Design the body that carries the tool drive at the tip of a palletizing arm; it must be light. Datum: the wrist pivot, x ahead, y up, z from the middle plane.

The forearm's tip, Ø68 and 56 wide, turns inside it from 15° up to 110° down. On each side sit a 32005 bearing from z 39 to 54 and a 47 × 6 seal from z 32.5.

The tool axis is vertical at x 130. A reducer is screwed on from below at y −56: flange Ø79 × 8, pilot Ø48, eight M4 on Ø71. A motor 60 square stands on top at y −22: pilot Ø50, four M4 on Ø70. Both pilots align within 0.02.

A levelling rod pulls 0.5 kN at x 155, y 75, z 108. Its pin has a Ø38 flange, 38 from the rod, with a spigot Ø16 × 15 and four M5 on Ø28. A cap closes each bearing at z 57, with six M4 on Ø60. An air union sits on an M5 stud in the far cheek at x 76, y −34. Payload 8 kg, 300 a year, dusty.

The body is a fork behind and a bay for the motor in front, so it is a hollow casting: A356 in sand round one core, light enough for the arm's tip. The bearing bosses leave 60 mm between them, 2 mm on each side of the forearm.

The rod pulls outside the body at z 108, 65 mm off the middle of the near cheek at z 43, which puts 0.5 × 65 = 32.5 N m on it. That cheek is therefore 14 mm thick toward the pin, against 9 mm elsewhere, and has a bead along its top edge. Its strip over the window, 30 mm wide, then bends at about 32,500 / (30 × 14² / 6) = 33 MPa, where A356 in T6 yields at about 165 MPa.

The motor stands on a pedestal 66 mm square. The whole top is milled, so the motor's flange bears fully. The reducer's flange is sunk 8 mm into the underside.

Alignment decides the boring. The reducer's pilot is roughed from below, then finished from above in the same set-up as the motor's, both to H6. Each Ø47 bearing seat is bored from its own side.

The part in FreeCAD (millimetres):

```python
"""Wrist body, drawn about the wrist pivot. The ways are named with the body on its side: UP is +z, toward the rod, and LEFT is +y, the brief's up."""

import math
import FreeCAD as App
import Part
from FreeCAD import Vector

TOOL_X = 130
FRONT_PIN = (155, 75)
DRAFT = 1.5  # of the castings
STOCK = 3  # left on them where they are machined
LEAD_IN = 0.5  # chamfer at the mouth of a seat
CUTTER_R = 10  # corner that the facing cutter leaves
PITCH = {3: 0.5, 4: 0.7, 5: 0.8, 6: 1, 8: 1.25, 10: 1.5, 12: 1.75, 20: 1.5, 25: 1.5}
TAP_DRILL = {3: 2.5, 4: 3.3, 5: 4.2, 6: 5, 8: 6.8, 10: 8.5, 12: 10.2, 20: 18.5, 25: 23.5}
DRILL_POINT = 140
UP = Vector(0, 0, 1)
DOWN = Vector(0, 0, -1)
AHEAD = Vector(1, 0, 0)
LEFT = Vector(0, 1, 0)
RIGHT = Vector(0, -1, 0)
SMALL_PILOT_D = 50
SMALL_CIRCLE = 70
WAVE_FLANGE_D = 79
WAVE_FLANGE = 8
WAVE_PILOT_D = 48
WAVE_CIRCLE = 71
SMALL_SEAT = 4
TAPER_D = 47
PIN_BOSS_D = 42
PIN_SPIGOT_D = 16
PIN_SPIGOT = 15
PIN_CIRCLE = 28
PIN_REACH = 38
PIN_SCREW = 5
CRANK_IN = 146
CHEEK_OUT, CHEEK_IN, CHEEK_BOSS_D, CHEEK_BOSS_IN, CHEEK_BOSS_OUT = 50, 41, 76, 30, 57
WRIST_BOTTOM, WRIST_FLOOR, WRIST_RIM, WRIST_MOTOR_Y, TOWER_IN = -64, -42, -24, -22, 20
PEDESTAL_W, PEDESTAL_R = 66, 8  # the wrist motor's whole flange and its O-ring bear on it
TOWER_PAD, TOWER_PAD_FROM, TOWER_PAD_FULL = 5, -20, 10  # the near cheek thickens toward the rod pin
BAY_FRONT = 166  # the wall ahead of the motor is solid from here, and carries the rod's pull
WRIST_FRONT = [(-67, 187), (-24, 193), (100, 180)]  # height, and how far the front stands ahead there
WRIST_WINDOW = [(56, -4, 8), (104, 13, 60), (154, 62, 7), (141, -28, 9), (100, -28, 50)]
WRIST_PLUGS = [(38, -26), (31, -38)]
WRIST_SADDLE = (52, 104, 70)  # centre and radius of the hollow in the near cheek's top edge
BEAD_ENDS, BEAD_W, BEAD_H, BEAD_INSET = [(10, 29), (137, 82)], 12, 4, 1.5  # the bead along that edge, from the cap to the rod pin
WRIST_PIN_Z = CRANK_IN - 2 * PIN_REACH
WRIST_CAP_CIRCLE = 60
WRIST_SEAL_Z = 32.5
WRIST_LIP_D = 40
WRIST_ZERO = 48  # at the tool axis's zero, a gauge on the tool flange's recess and pin hole finds a hole so far ahead of that axis in the body's bottom


def polar(r, angle, about=(0, 0)):
    return about[0] + r * math.cos(math.radians(angle)), about[1] + r * math.sin(math.radians(angle))


def ring(d, count, start=0, about=(0, 0)):
    """Points evenly spaced on a circle."""
    return [polar(d / 2, start + 360 * k / count, about) for k in range(count)]


def level(points, z):
    return [(x, y, z) for x, y in points]


def frame(at, x_dir, way):
    """The placement whose x runs along x_dir and whose z runs along way."""
    return App.Placement(Vector(*at), App.Rotation(x_dir, way.cross(x_dir), way, "ZXY"))


def facing(at, way):
    """The plane of a machined feature: its normal points at the tool."""
    return frame(at, LEFT if way.x else AHEAD, way)


def flat(z):
    return facing((0, 0, z), UP)


def belt(circles, plane=App.Placement(), inset=0):
    """The outline that runs anticlockwise round circles (x, y, r), drawn in by so much; a negative radius is a hollow."""
    ways = [math.degrees(math.atan2(b[1] - a[1], b[0] - a[0]) - math.asin((b[2] - a[2]) / math.dist(a[:2], b[:2]))) for a, b in zip(circles, circles[1:] + circles[:1])]
    corners = []
    for k, (x, y, r) in enumerate(circles):
        come, go = ways[k - 1], ways[k]
        turn = (go - come) % 360 if r > 0 else -((come - go) % 360)
        if r:
            points = [polar(r - inset, come + turn * f - 90, (x, y)) for f in (0, 0.5, 1)]
        else:
            points = [polar(inset / math.cos(math.radians(turn / 2)), come + turn / 2 + 90, (x, y))]
        corners.append([plane.multVec(Vector(px, py, 0)) for px, py in points])
    edges = []
    for here, after in zip(corners, corners[1:] + corners[:1]):
        if len(here) == 3:
            edges.append(Part.Arc(*here).toShape())
        edges.append(Part.LineSegment(here[-1], after[0]).toShape())
    return Part.Wire(edges)


def rounded(points, plane=App.Placement()):
    """An anticlockwise polygon of corners (x, y) or (x, y, radius)."""
    circles = []
    for before, here, after in zip(points[-1:] + points[:-1], points, points[1:] + points[:1]):
        come, go = (math.atan2(b[1] - a[1], b[0] - a[0]) for a, b in ((before, here), (here, after)))
        turn = (go - come + math.pi) % math.tau - math.pi
        r = math.copysign(here[2], turn) if len(here) > 2 else 0
        circles.append((*polar(r / math.cos(turn / 2), math.degrees(come + turn / 2) + 90, here), r))
    return belt(circles, plane)


def slab(w, h, r, plane, at=(0, 0)):
    """A rectangle with rounded corners, about its centre."""
    x, y = at
    return rounded([(x - w / 2, y - h / 2, r), (x + w / 2, y - h / 2, r), (x + w / 2, y + h / 2, r), (x - w / 2, y + h / 2, r)], plane)


def prism(outline, way, length):
    return Part.Face(outline).extrude(way * length)


def drafted(circles, z, way, length, draft):
    """A belt extruded from height z, whose sides lean in."""
    inset = length * math.tan(math.radians(draft))
    return Part.makeLoft([belt(circles, facing((0, 0, z), way)), belt(circles, facing((0, 0, z + way.z * length), way), inset)], True, True)


def spin(profile, plane=App.Placement()):
    """Revolves an anticlockwise profile of (r, z) or (r, z, radius) about the plane's normal."""
    upright = App.Placement(Vector(0, 0, 0), App.Rotation(Vector(1, 0, 0), 90))
    return Part.Face(rounded(profile, plane * upright)).revolve(plane.Base, plane.Rotation.multVec(UP), 360)


def boss(d, at, z0, z1):
    """A drafted round boss, d across at z0."""
    r = d / 2 - abs(z1 - z0) * math.tan(math.radians(DRAFT))
    return spin([(0, 0), (d / 2, 0), (r, abs(z1 - z0)), (0, abs(z1 - z0))], facing((*at, z0), UP if z1 > z0 else DOWN))


def pad(at, way, size, rise=STOCK + 1):
    """Cutter for a faced round (d) or oblong (w, h)."""
    if isinstance(size, tuple):
        return prism(slab(*size, CUTTER_R, facing(at, way)), way, rise)
    return Part.makeCylinder(size / 2, rise, Vector(*at), way)


def seat(at, way, d, depth, lead=0):
    """Cutter for a bored seat, with a chamfer at its mouth."""
    r = d / 2
    mouth = [(r, -lead), (r + lead, 0), (r + lead, 0.2)] if lead else [(r, 0.2)]
    return spin([(0, -depth), (r, -depth), *mouth, (0, 0.2)], facing(at, way))


def mouth(at, way, d, lead=LEAD_IN):
    """Cutter for the chamfer of a seat that is bored from its other end."""
    return spin([(0, -lead - 1), (d / 2 - 1, -lead - 1), (d / 2 + lead, 0), (0, 0)], facing(at, way))


def holes(points, way, d, depth, kind="drill"):
    """Cutters for holes: drill is flat at its depth, tap and ream go on into the drilled hole."""
    end = [(0, -depth), (d / 2, -depth)]
    if kind in ("tap", "ream"):
        if kind == "tap":
            drill, deep = TAP_DRILL[d], depth + math.ceil(2.5 * PITCH[d])
        else:
            drill, deep = d - 0.2, depth + 1
        point = drill / 2 / math.tan(math.radians(DRILL_POINT / 2))
        end = [(0, -deep - point), (drill / 2, -deep), (drill / 2, -depth), (d / 2, -depth)]
    return Part.makeCompound([spin([*end, (d / 2, 0), (0, 0)], facing(p, way)) for p in points])


def on(plane, points, z):
    return [plane.multVec(Vector(x, y, z)) for x, y in points]


WRIST_AXIS = facing((TOOL_X, 0, 0), LEFT)  # z is the height over the wrist pivot
WAVE_BOLTS = ring(WAVE_CIRCLE, 8, 22.5 + 30)
WAVE_SEAT, SMALL_STEP, BORING_STOCK = WRIST_BOTTOM + WAVE_FLANGE, WRIST_MOTOR_Y - SMALL_SEAT, 0.6
WAVE_BORE = (WAVE_PILOT_D - BORING_STOCK, SMALL_STEP - WAVE_SEAT + 1)  # the reducer's pilot, as it is roughed from below


def cheek_cuts(way):
    side = way.z
    return [
        pad((0, 0, side * CHEEK_BOSS_OUT), way, CHEEK_BOSS_D + 4),  # cap face
        seat((0, 0, side * CHEEK_BOSS_OUT), way, TAPER_D, CHEEK_BOSS_OUT - WRIST_SEAL_Z, LEAD_IN),  # bearing seat
        seat((0, 0, side * WRIST_SEAL_Z), way, WRIST_LIP_D, WRIST_SEAL_Z - CHEEK_BOSS_IN + 2),  # seal's shoulder
        holes(level(ring(WRIST_CAP_CIRCLE, 6), side * CHEEK_BOSS_OUT), way, 4, 9, "tap"),  # cap screws
    ]


WRIST_NEAR = [
    *cheek_cuts(UP),
    pad((*FRONT_PIN, WRIST_PIN_Z), UP, PIN_BOSS_D + 6),  # pin face
    holes([(*FRONT_PIN, WRIST_PIN_Z)], UP, PIN_SPIGOT_D, PIN_SPIGOT + 2, "ream"),  # pin bore
    holes(level(ring(PIN_CIRCLE, 4, 45, FRONT_PIN), WRIST_PIN_Z), UP, PIN_SCREW, 11, "tap"),  # pin screws
    holes(level(WRIST_PLUGS, CHEEK_BOSS_OUT), UP, 10, CHEEK_BOSS_OUT - CHEEK_OUT + 0.5),  # plug faces
    holes(level(WRIST_PLUGS, CHEEK_OUT - 0.5), UP, 5, CHEEK_OUT - CHEEK_IN + 1),  # fixture holes, tapped through
    holes([(83, 20, CHEEK_OUT)], UP, 4, CHEEK_OUT - CHEEK_IN + TOWER_PAD),  # tie hole
]
AIR_OUTLET = (76, -34, -CHEEK_OUT + 1.5)
WRIST_FAR = [
    *cheek_cuts(DOWN),
    holes([(*AIR_OUTLET[:2], -CHEEK_OUT - 1)], DOWN, 14, 2.5),  # union face
    holes([AIR_OUTLET], DOWN, 5, CHEEK_OUT - CHEEK_IN),  # union screw, tapped through
]
WRIST_UNDER = [
    pad((TOOL_X, WRIST_BOTTOM, 0), RIGHT, (150, 2 * CHEEK_OUT + 14), STOCK + 2),  # bottom face
    seat((TOOL_X, WRIST_BOTTOM, 0), RIGHT, WAVE_FLANGE_D + 1, WAVE_FLANGE),  # flange recess
    seat((TOOL_X, WAVE_SEAT, 0), RIGHT, *WAVE_BORE),  # reducer's bore
    mouth((TOOL_X, WAVE_SEAT, 0), RIGHT, WAVE_PILOT_D),  # reducer pilot's mouth
    holes(on(WRIST_AXIS, WAVE_BOLTS, WAVE_SEAT), RIGHT, 4, 10, "tap"),  # reducer screws
    holes([(TOOL_X + WRIST_ZERO, WRIST_BOTTOM, 0)], RIGHT, 6, 9, "ream"),  # zero hole
]
WRIST_TOP = [  # both pilots are bored in this set-up
    pad((TOOL_X, WRIST_MOTOR_Y, 0), LEFT, (PEDESTAL_W + 2, PEDESTAL_W + 2)),  # motor face
    seat((TOOL_X, WRIST_MOTOR_Y, 0), LEFT, SMALL_PILOT_D, SMALL_SEAT, 0.3),  # motor pilot
    seat((TOOL_X, SMALL_STEP, 0), LEFT, WAVE_PILOT_D, WAVE_BORE[1]),  # reducer pilot
    holes(on(WRIST_AXIS, ring(SMALL_CIRCLE, 4, 45), WRIST_MOTOR_Y), LEFT, 4, 11, "tap"),  # motor screws
]


def wrist_plan(y, front, half, r):
    near, far = (front - (TOWER_IN - z) * math.tan(math.radians(1.2)) for z in (half, -half))
    return rounded([(-60, -half), (near, -half, r), (far, half, r), (-60, half)], facing((0, y, 0), LEFT))


def pedestal():
    """The wrist motor's seat as it is cast."""
    return prism(slab(PEDESTAL_W, PEDESTAL_W, PEDESTAL_R, facing((TOOL_X, WRIST_FLOOR, 0), LEFT)), LEFT, WRIST_MOTOR_Y + STOCK - WRIST_FLOOR)


def wrist_skin():
    low, hub, (*saddle, saddle_r) = WRIST_BOTTOM - STOCK, CHEEK_BOSS_D / 2 - 1, WRIST_SADDLE
    belly = [(0, 0, hub), (84, low + 50, 50), (200, low, 0)]
    near = belly + [(200, 0, 0), (151, 63, 31), (*saddle, -saddle_r)]
    far = belly + [(200, WRIST_RIM, 0), (104, WRIST_RIM + 30, -30)]
    skin = drafted(near, TOWER_IN, UP, CHEEK_OUT - TOWER_IN, DRAFT)
    skin = skin.makeFillet(3, [e for e in skin.Edges if e.CenterOfMass.z > CHEEK_OUT - 0.01])
    skin = skin.fuse(drafted([(x, -y, r) for x, y, r in far][::-1], TOWER_IN, DOWN, CHEEK_OUT + TOWER_IN, 1)).removeSplitter()
    # the front wall sweeps down from the tower to the rim
    sweep_down = [(-TOWER_IN, WRIST_RIM - 4), (8, WRIST_RIM - 4), (8, WRIST_RIM - 0.5), (-TOWER_IN + 3, WRIST_RIM + 1, 16), (-TOWER_IN, WRIST_RIM + 30)]
    skin = skin.fuse(prism(rounded(sweep_down, frame((168, 0, 0), DOWN, AHEAD)), AHEAD, 30)).removeSplitter()
    front_loft = Part.makeLoft([wrist_plan(y + (y < WRIST_BOTTOM) * -1, front, CHEEK_OUT + 0.5, 30) for y, front in WRIST_FRONT], True, True)
    skin = skin.common(front_loft).removeSplitter()
    skin = skin.fuse(pedestal()).removeSplitter()
    skin = skin.fuse(boss(CHEEK_BOSS_D, (0, 0), TOWER_IN + 20, CHEEK_BOSS_OUT + STOCK)).removeSplitter()
    # the foot of the boss on the near cheek
    foot_r = CHEEK_BOSS_D / 2 - (CHEEK_OUT - TOWER_IN - 20) * math.tan(math.radians(DRAFT))
    foot = [e for e in skin.Edges if abs(e.CenterOfMass.z - CHEEK_OUT) < 0.01 and isinstance(e.Curve, Part.Circle) and abs(e.Curve.Radius - foot_r) < 0.01]
    skin = skin.makeFillet(3, foot)
    skin = skin.fuse(boss(CHEEK_BOSS_D - 2, (0, 0), -CHEEK_IN, -CHEEK_BOSS_OUT - STOCK)).removeSplitter()
    skin = skin.fuse(boss(PIN_BOSS_D, FRONT_PIN, CHEEK_IN, WRIST_PIN_Z + STOCK)).removeSplitter()
    edge = saddle_r + BEAD_INSET
    outline = [(*BEAD_ENDS[0], BEAD_W / 2), (*saddle, edge + BEAD_W), (*BEAD_ENDS[1], BEAD_W / 2), (*saddle, -edge)]
    bead = Part.makeLoft([belt(outline, flat(CHEEK_OUT + z), draft) for z, draft in ((-BEAD_H, 0), (BEAD_H, 0.5))], True, True)
    bead = bead.makeFillet(2, [e for e in bead.Edges if e.CenterOfMass.z > CHEEK_OUT + BEAD_H - 0.01])
    return skin.fuse(bead).removeSplitter()


def wrist_room():
    """The fork and the motor's bay, with the window and the cored bearing holes."""
    room = Part.makeLoft([wrist_plan(y, front, CHEEK_IN, 14) for y, front in ((WRIST_FLOOR, 181), (WRIST_RIM, 183), (115, 170))], True, True)
    room = room.cut(Part.makeBox(40, 200, 2 * CHEEK_OUT, Vector(BAY_FRONT, -60, -CHEEK_OUT)))
    room = room.fuse(prism(slab(116, 100, 6, flat(-CHEEK_IN), (-2, -45)), UP, 2 * CHEEK_IN)).removeSplitter()
    room = room.cut(pedestal())
    room = room.fuse(spin([(0, WRIST_BOTTOM + 6), (18.5, WRIST_BOTTOM + 6, 4), (19, 0), (0, 0)], WRIST_AXIS)).removeSplitter()
    thick = CHEEK_IN - TOWER_PAD
    tower_pad = [(TOWER_PAD_FROM, CHEEK_IN), (TOWER_PAD_FULL, thick), (120, thick), (120, CHEEK_OUT), (TOWER_PAD_FROM, CHEEK_OUT)]
    room = room.cut(prism(rounded(tower_pad, facing((CHEEK_BOSS_D / 2 + 2, 0, 0), AHEAD)), AHEAD, 160))
    for side in (-1, 1):
        room = room.cut(Part.makeCylinder((CHEEK_BOSS_D - 8) / 2, 12, Vector(0, 0, side * CHEEK_BOSS_IN), UP * side))
    room = room.fuse(spin([(0, -76), (16.5, -76), (17.5, TOWER_IN), (16.5, 76), (0, 76)])).removeSplitter()
    return room.fuse(prism(rounded(WRIST_WINDOW[::-1], flat(thick - 1)), UP, 22 + TOWER_PAD)).removeSplitter()


wrist = wrist_skin().cut(wrist_room()).removeSplitter()
for cutter in WRIST_NEAR + WRIST_FAR + WRIST_UNDER + WRIST_TOP:
    wrist = wrist.cut(cutter)

result = wrist.removeSplitter()
Part.show(result)
```
